An orbital shaker's motor, belt and cranks are built on this part, 600 a year, and lift out with it through a well reaching x = ±340 and y = -233 to 245 mm from the driven shaft's axis. Three bearing housings stand on it, at (0, 0) and (±280, -178), each with an 84 mm foot, three M6 threads on a 71 mm circle and 47 mm bearings that rest on this part while shaft ends and a pulley hub up to 26 mm across turn inside them; a 90 mm motor rises through it at (206.5, 0), slides 8 mm each way along x and is clamped from above by four M5 screws at ±25, ±56 from its axis. It lies on two channels, at y = -163 to -83 and 198 to 278, with M6 threads at (±215, -139) and (±215, 222), has a 150 mm pulley 4.5 mm below it, and takes a rotating side load of 310 N, 82 mm above its top.

One flat plate keeps the shafts and the motor in line when the drive is taken out. It is laser-cut from 6 mm S235, then drilled and zinc-plated. Nothing on it needs a bend.

The outline is 660 x 462 mm, 10 mm clear of the well at each end and 8 mm at front and back. Towards the rear it becomes two arms, which reach the rear channel's threads. Metal between them would carry nothing.

- *Under the housings:* 40 mm holes leave a 3.5 mm ledge under each bearing's outer ring, so the plate holds the bearings in. The 26 mm hub turns with 7 mm all round.
- *Housing screws:* they are countersunk from below. One screw of each outer housing lies over the front channel, where a raised head would lift the plate. The countersink is 3.45 mm deep, which 6 mm of plate can take.
- *Motor:* a slot of 108 x 92 mm gives the 90 mm motor its 8 mm each way, and four 5.5 mm slots do the same for its clamp screws.

The model, in CadQuery:

```python
"""Drive plate, underside at z = 0. The driven shaft's axis is at (0, 283) here, not at the origin."""

from math import cos, radians, sin
import cadquery as cq

SINK_D = 13.5  # countersink for ISO 10642 M6
NOTCH_Y = (160, 521)
AXIS_Y = 283
MOTOR_X = 206.5
TAKE_UP = 8
CRANKS = [(0, AXIS_Y), (-280, 105), (280, 105)]
PLATE_T = 6
PLATE_BOLT_X, PLATE_BOLT_Y = 215, -16
PLATE_BOLTS = [(s * PLATE_BOLT_X, y + PLATE_BOLT_Y) for s in (-1, 1) for y in NOTCH_Y]
MOTOR_D = 90
SLIDE_SCREWS = [(x, y) for x in (-25, 25) for y in (-56, 56)]
LIP_D = 40
HOUSING_PCD = 71


def polar(r, angle, about=(0, 0)):
    return (about[0] + r * cos(radians(angle)), about[1] + r * sin(radians(angle)))


def bolt_circle(d, at=(0, 0)):
    return [polar(d / 2, a, at) for a in (90, 210, 330)]


half = [(330, 58), (330, 200), (290, 360), (245, 520), (185, 520), (130, 360)]
plate = (
    cq.Workplane("XY")
    .polyline(half + [(-x, y) for x, y in half[::-1]])
    .close()
    .extrude(PLATE_T)
    .edges("|Z")
    .fillet(15)
)

# motor opening and its slide screws, with take-up along x
plate = (
    plate.copyWorkplane(cq.Workplane("XY", origin=(0, 0, PLATE_T)))
    .pushPoints([(MOTOR_X, AXIS_Y)])
    .slot2D(2 * TAKE_UP + MOTOR_D + 2, MOTOR_D + 2)
    .cutBlind(-PLATE_T)
    .pushPoints([(MOTOR_X + x, AXIS_Y + y) for x, y in SLIDE_SCREWS])
    .slot2D(2 * TAKE_UP + 5.5, 5.5)
    .cutBlind(-PLATE_T)
    .pushPoints(CRANKS)
    .hole(LIP_D)
    .pushPoints(PLATE_BOLTS)
    .hole(6.6)
)

# housing screws, sunk from below; the YX plane faces down and takes (y, x)
result = (
    plate.copyWorkplane(cq.Workplane("YX"))
    .pushPoints([(y, x) for at in CRANKS for x, y in bolt_circle(HOUSING_PCD, at)])
    .cskHole(6.6, SINK_D, 90, depth=12)
)
```
